An indoor powered wheelchair stands on a rectangular base frame, 630 mm wide outside, and this member closes it at the front. Measured from its middle, side rails of 25 wide by 40 high mild steel tube meet it at the corners with their outer faces at 315 mm each way, two inner rails 40 mm square butt against its rear face at 152 mm each way, and two flat bars 40 wide and 8 thick meet its front face at the same places, level with the underside. Each side rail hands it up to 120 N vertically at rest, three times that over a bump; the frame is cleaned damp, and five are needed a year.

The side rails settle the section: the same 25 by 40 tube with a 2 mm wall, in S235, so that every face is flush and the frame's four outer sides come from one stock. Strength has plenty in hand. On a bump 360 N acts 130 mm outside the inner rail's edge, which is 47 Nm on a section of 2,450 mm³, or 19 MPa.

Both ends are sawn at 45 degrees, so the tube is 630 mm long on its outer face and 580 on its inner one. The mitres match those of the side rails and close the corner. A square butt joint would leave two open tube ends that need caps. There are no holes, because all the neighbours are welded to its faces. At five a year two saw cuts are all the work it needs.

The part in CadQuery (millimetres):

```python
"""Front tube. z runs along it from its middle, x points to the front and y is vertical."""

import cadquery as cq

TUBE, TUBE_WALL, TUBE_R = 25, 2, 3  # steel tube: width, wall and outer corner radius
BASE_W = 630
BASE_H = 40


def box_section(w, h, length):
    outer = cq.Workplane("XY").box(w, h, length).edges("|Z").fillet(TUBE_R)
    bore = (
        cq.Workplane("XY")
        .box(w - 2 * TUBE_WALL, h - 2 * TUBE_WALL, length + 20)
        .edges("|Z")
        .fillet(TUBE_R - TUBE_WALL)
    )
    return outer.cut(bore)


half = (BASE_W - TUBE) / 2

# both ends are mitred at 45 degrees, with the long side at the front
mitres = (
    cq.Workplane("XZ")
    .polyline([
        (-TUBE, -half + TUBE),
        (TUBE, -half - TUBE),
        (TUBE, half + TUBE),
        (-TUBE, half - TUBE),
    ])
    .close()
    .extrude(BASE_H, both=True)
)

tube = box_section(TUBE, BASE_H, BASE_W + 100).intersect(mitres)

result = tube
```
